Design the cylinder of a spring balancer that helps to hold up a robot's lower arm. It swings on a trunnion ring, 225 mm bore and 70 wide. The ring's middle is the datum, with + toward the rod end.

At +245 a head closes the front, with a 203.8 mm spigot 5 mm long and a 224 mm flange; it never has to come off. At -240 a removable cap, 10 mm thick, has eight clearance holes for M6 on a 216.5 mm circle. Inside, a piston with a 203.8 mm guide band runs between -229 and -53, and compresses springs of 194 mm outside diameter against the head.

The springs push the head forward with 10 to 23.5 kN, and the ring must hold the can against that. During assembly a jack screw puts 10 kN on the cap. Keep within 250 mm diameter. Foam dust settles outside; the inside is greased. 1,000 a year.

The guide band needs a straight, smooth bore over its whole run, so I turn the can from S355 hollow bar, bore it through in one pass to 204 mm and hone it. That leaves the band 0.1 mm a side and the springs 5 mm.

Welding the trunnion ring on could warp the bore at the front end of the guide band's run, which stops only 18 mm behind the ring. Instead the ring is shrunk onto a seat of 225.1 mm. Behind it the outside steps up to 229 mm. The springs push the can forward, so this shoulder is pressed against the ring, at about 23 MPa under 23.5 kN. In front the outside is 224 mm, so the ring slides on from that end. The head's flange finishes flush and is welded on, well ahead of the piston's run. That weld carries all 23.5 kN of the springs, and pulses with every swing of the arm. If it filled only a 0.5 mm chamfer, like those on the can's other edges, it would see 67 MPa. So the can's front outer edge has a weld bevel of 6 mm x 45°, which brings the weld down to 5.7 MPa.

The front wall is 10 mm thick and sees only 3.5 MPa. The rear wall is 12.5 mm, which leaves 3.2 mm each side of the eight M6 threads for the cap.

CAD program (build123d, mm):

```python
"""Balancer can."""

import math
from typing import NamedTuple
from build123d import *

FRONT = (1, 0, 0)
LEFT = (0, 1, 0)
UP = (0, 0, 1)
DOWN = (0, 0, -1)
PITCH = {3: 0.5, 4: 0.7, 5: 0.8, 6: 1, 8: 1.25, 10: 1.5, 12: 1.75, 16: 2, 20: 2.5, 24: 3}  # ISO 261, coarse
CLEARANCE = {3: 3.4, 4: 4.5, 5: 5.5, 6: 6.6, 8: 9, 10: 11, 12: 13.5, 16: 17.5, 20: 22}  # ISO 273, medium
COUNTERBORE = {5: 10, 6: 11, 8: 15, 10: 18, 12: 20, 16: 26, 20: 40}
KEYWAY = {4: (2.5, 1.8, 4), 5: (3, 2.3, 5), 6: (3.5, 2.8, 6), 8: (4, 3.3, 7), 10: (5, 3.3, 8)}  # DIN 6885: depth in the shaft, depth in the hub, height
LEAD_IN = 0.5  # chamfer on seats, spigots and shaft ends
STOCK = 4  # machining allowance on castings
DRIVEN = 0.1


def facing(way, *at):
    """A place whose z looks along way."""
    return Location(Plane(at, x_dir=LEFT if way[0] else FRONT, z_dir=way))


def polar(radius, angle):
    return radius * math.cos(math.radians(angle)), radius * math.sin(math.radians(angle))


def circle_of(place, diameter, angles):
    """Places on a pitch circle: at the angles given, or so many, evenly spaced astride the axes."""
    if isinstance(angles, int):
        angles = [(k + 0.5) * 360 / angles for k in range(angles)]
    return [place * Pos(*polar(diameter / 2, a)) for a in angles]


class Holes(NamedTuple):
    """Holes sunk against z from their places. thread: tapped so deep; flat: a counterbore or spot face; fit: reamed."""
    places: list
    d: float
    depth: float
    thread: float = 0
    flat: bool = False
    fit: bool = False
    pitch: float = 0


class Seat(NamedTuple):
    """A round cut that rises along z from its floor. core: the hole that is there before; fit: a finished bore with a lead-in."""
    place: Location
    d: float
    depth: float
    core: float = 0
    fit: bool = False


class Spigot(NamedTuple):
    """A round spigot that stands along z on the face which is milled round it, out to the diameter outer."""
    place: Location
    d: float
    depth: float
    outer: float


class Flat(NamedTuple):
    """A milled face, length along x, with the stock above it."""
    place: Location
    length: float
    width: float
    depth: float = STOCK


class Backface(NamedTuple):
    """The ring on the far side of a flange on which screw heads bear; z looks toward the spindle."""
    place: Location
    inner: float
    outer: float


class Screws(NamedTuple):
    """A group of screws: the places under their heads, and the thickness that they clamp."""
    size: int
    length: int
    grip: float
    places: list

    def seen_from(self, place):
        return self._replace(places=[place.inverse() * p for p in self.places])

    def clear(self, beyond=1):
        return Holes(self.places, CLEARANCE[self.size], self.grip + beyond)

    def clear_from_behind(self):
        return Holes([p * Pos(0, 0, -self.grip) * Rot(180, 0, 0) for p in self.places], CLEARANCE[self.size], self.grip + 1)

    def sunk(self, depth):
        return Holes([p * Pos(0, 0, depth) for p in self.places], COUNTERBORE[self.size], depth, flat=True)

    def tapped(self, through=0):
        pitch = PITCH[self.size]
        thread = math.ceil((through or self.length - self.grip) + 2.5 * pitch)
        return Holes([p * Pos(0, 0, -self.grip) for p in self.places], self.size, math.ceil(thread + 3 * pitch), thread, pitch=pitch)


class Round(NamedTuple):
    """A turned shape along z. Steps are (diameter, from, to); a fourth number is the diameter at the far end of a cone."""
    outside: list
    inside: list = []


class Keyseat(NamedTuple):
    """A DIN 6885 A key on the +x side of a shaft, with its middle at z."""
    shaft: float
    width: int
    length: float
    z: float

    def place(self):
        return Location(Plane((self.shaft / 2 - KEYWAY[self.width][0], 0, self.z), x_dir=UP, z_dir=FRONT))


CAN_D, CAN_SEAT, CAN_NOSE, CAN_BORE, CAN_BACK, CAN_FRONT, CAN_RING_WIDTH = 229, 225, 224, 204, -240, 245, 70
CAN_BEVEL = 6  # at 45 degrees, for the weld that holds the head against the springs
CAN_TUBE = Round([(CAN_D, CAN_BACK, -CAN_RING_WIDTH / 2), (CAN_SEAT + DRIVEN, -CAN_RING_WIDTH / 2, CAN_RING_WIDTH / 2), (CAN_NOSE, CAN_RING_WIDTH / 2, CAN_FRONT - CAN_BEVEL),
                  (CAN_NOSE, CAN_FRONT - CAN_BEVEL, CAN_FRONT, CAN_NOSE - 2 * CAN_BEVEL)], [(CAN_BORE, CAN_BACK, CAN_FRONT)])
CAN_CAP = 10
CAP_AT = Pos(0, 0, CAN_BACK - CAN_CAP)
CAN_VENT = CAP_AT * facing(DOWN, 0, 0, 0)
CAP_SCREWS = Screws(6, 25, CAN_CAP, circle_of(CAN_VENT, (CAN_D + CAN_BORE) / 2, 8))


def corners(points):
    """Each corner of an outline [(u, v[, radius])] as (start, middle, end, centre) of its arc; a sharp one has no centre."""
    found = []
    for before, corner, after in zip([points[-1], *points], points, [*points[1:], points[0]]):
        p = Vector(*corner[:2])
        if len(corner) == 2:
            found.append((p, p, p, None))
            continue
        a, b = (Vector(*before[:2]) - p).normalized(), (Vector(*after[:2]) - p).normalized()
        half, inward = math.acos(a.dot(b)) / 2, (a + b).normalized()
        run, centre = corner[2] / math.tan(half), p + inward * (corner[2] / math.sin(half))
        found.append((p + a * run, centre - inward * corner[2], p + b * run, centre))
    return found


def outline(points):
    arcs, edges = corners(points), []
    for (start, middle, end, centre), following in zip(arcs, [*arcs[1:], arcs[0]]):
        if centre is not None:
            edges.append(Edge.make_three_point_arc(start, middle, end))
        if (following[0] - end).length > 1e-6:
            edges.append(Edge.make_line(end, following[0]))
    return Face(Wire(edges))


def oblong(u0, u1, v0, v1, radius=0):
    return [(u, v, radius) if radius else (u, v) for u, v in ((u0, v0), (u1, v0), (u1, v1), (u0, v1))]


def slab(plane, points, start, end, mode=Mode.ADD, edge=0):
    """Extrudes an outline between two levels of its plane; edge rounds both rims."""
    solid = Solid.extrude(plane.offset(start) * outline(points), plane.z_dir * (end - start))
    if edge:
        solid = solid.fillet(edge, [e for f in solid.faces().filter_by(plane) for e in f.edges()])
    add(solid, mode=mode)


def revolved(profile, place=Pos(), mode=Mode.ADD, arc=360):
    """Revolves a half section [(radius, z[, corner radius])] about the z of a place."""
    add(place * Solid.revolve(Plane.XZ * outline(profile), arc, Axis.Z), mode=mode)


def contour(steps, sign, ends=(True, True)):
    """The (radius, z) points of a turned outside (sign 1) or bore (-1), with a lead-in on each square outer corner that stands 0.95 or more proud."""
    points = []
    for k, (d, z0, z1, *cone) in enumerate(steps):
        if cone:
            points += [(d / 2, z0), (cone[0] / 2, z1)]
            continue
        before = steps[k - 1][-1 if len(steps[k - 1]) > 3 else 0] if k else None
        after = steps[k + 1][0] if k + 1 < len(steps) else None
        for other, z, way, free in ((before, z0, 1, ends[0]), (after, z1, -1, ends[1])):
            proud = free if other is None else sign * (d - other) >= 3.8 * LEAD_IN
            points += [(d / 2 - sign * LEAD_IN, z), (d / 2, z + way * LEAD_IN)][::way] if proud else [(d / 2, z)]
    return [p for k, p in enumerate(points) if not k or p != points[k - 1]]


def bore_contour(shape):
    return contour(shape.inside, -1, (shape.inside[0][1] == shape.outside[0][1], shape.inside[-1][2] == shape.outside[-1][2]))


def turned(shape, place=Pos()):
    skin = contour(shape.outside, 1)
    revolved([(0, skin[0][1]), *skin, (0, skin[-1][1])], place)
    if shape.inside:
        bore = bore_contour(shape)
        revolved([(0, bore[0][1]), *bore, (0, bore[-1][1])], place, Mode.SUBTRACT)


def machine(*cuts):
    """Takes milled faces, seats, keyseats and holes out of the part, in turn."""
    for cut in cuts:
        if isinstance(cut, Flat):
            slab(Plane(cut.place), oblong(-cut.length / 2, cut.length / 2, -cut.width / 2, cut.width / 2, 10), 0, cut.depth, Mode.SUBTRACT)
        elif isinstance(cut, Keyseat):
            slab(Plane(cut.place()), oblong(-cut.length / 2, cut.length / 2, -cut.width / 2, cut.width / 2, cut.width / 2), 0, cut.width, Mode.SUBTRACT)
        elif isinstance(cut, Backface):
            revolved(oblong(cut.inner / 2, cut.outer / 2 + 1, -STOCK, 0), cut.place, Mode.SUBTRACT)
        elif isinstance(cut, Spigot):
            revolved(oblong(cut.d / 2, cut.outer / 2, 0, cut.depth), cut.place, Mode.SUBTRACT)
        elif isinstance(cut, Seat):
            r = cut.d / 2
            mouth = [(r, cut.depth - LEAD_IN), (r + LEAD_IN, cut.depth)] if cut.fit else [(r, cut.depth)]
            revolved([(0, 0), (r, 0), *mouth, (0, cut.depth)], cut.place, Mode.SUBTRACT)
        else:
            r = round(cut.d - cut.pitch, 1) / 2 if cut.thread else cut.d / 2
            mouth = [(cut.d / 2, 0), (cut.d / 2, -cut.thread), (r, -cut.thread)] if cut.thread else [(r, 0)]
            point = 0 if cut.flat else r * math.tan(math.radians(20))
            hole = Solid.revolve(Plane.XZ * outline([(0, 0), *mouth, (r, -cut.depth), (0, -cut.depth - point)]), 360, Axis.Z)
            add([p * hole for p in cut.places], mode=Mode.SUBTRACT)


def make_turned(shape, *cuts):
    with BuildPart() as piece:
        turned(shape)
        machine(*cuts)
    return piece.part


result = make_turned(CAN_TUBE, CAP_SCREWS.tapped())
```
